- Moving plate of a spring-applied brake: springs press it on a friction disc, a magnet pulls it back 0.15 mm.
- Datum: the face on the disc; the magnet's poles lie at z 3.35.
- Poles: rings from 21 to 38 and from 56 to 70 diameter.
- Lining: 49 to 57 diameter.
- Six springs, 266 N together, push on a 63 circle.
- Three fixed 5 mm spacers on the 63 circle, at 30°, 150° and 270°, are there to guide it and stop it turning.
- Two 1 mm leads pass at radius 33.3, at 195°.
- Housing bore 70.2; shaft at most 19 through the middle.
- Friction torque on this face: 2.5 N m.
- Dry, with brake dust, up to 120 °C.
- Make 30 000 a year.

This is a flat magnetic plate, so I blank it from DC01 low-carbon steel with all its notches in one stroke. Both faces are then ground to 3.2 mm, because thickness and flatness set the 0.15 mm lift. Phosphate protects it without adding much thickness.

At 69.4 mm outside and 21 mm inside, it spans both poles and keeps 0.4 mm from the housing.

Three open notches, 5.3 mm wide, slide on the spacers with 0.3 mm of play. Each spacer takes about 2.5/0.0315/3 = 26 N. The notches end at radius 28.85, just outside the lining, so the rubbing ring stays whole.

A fourth notch, 4.5 mm wide, lets the two leads pass.

CAD program (CadQuery, mm):

```python
"""Brake armature. It covers both poles, and slides on the three spacers."""

import cadquery as cq

brake_d = 70
brake_bore = 21
pole_pcd = 63
spacer_angle = 30
lead_angle = 195
lead_notch = 4
armature_d = 69.4
armature_t = 3.2
guide_w = 5.3


def tube(outer, inner, length):
    return cq.Workplane("XY").circle(outer / 2).circle(inner / 2).extrude(length)


def rim_slot(width, centre, angle, depth):
    """A round-ended notch from the brake's rim in to a centre."""
    return (
        cq.Workplane("XY")
        .pushPoints([(centre + 5, 0)])
        .slot2D(10 + width, width)
        .extrude(depth)
        .rotate((0, 0, 0), (0, 0, 1), angle)
    )


lead_notch_r = brake_d / 2 - 2

armature = tube(armature_d, brake_bore, armature_t)
for k in range(3):
    armature = armature.cut(rim_slot(guide_w, pole_pcd / 2, spacer_angle + 120 * k, armature_t))
armature = armature.cut(rim_slot(lead_notch + 0.5, lead_notch_r, lead_angle, armature_t))

result = armature
```
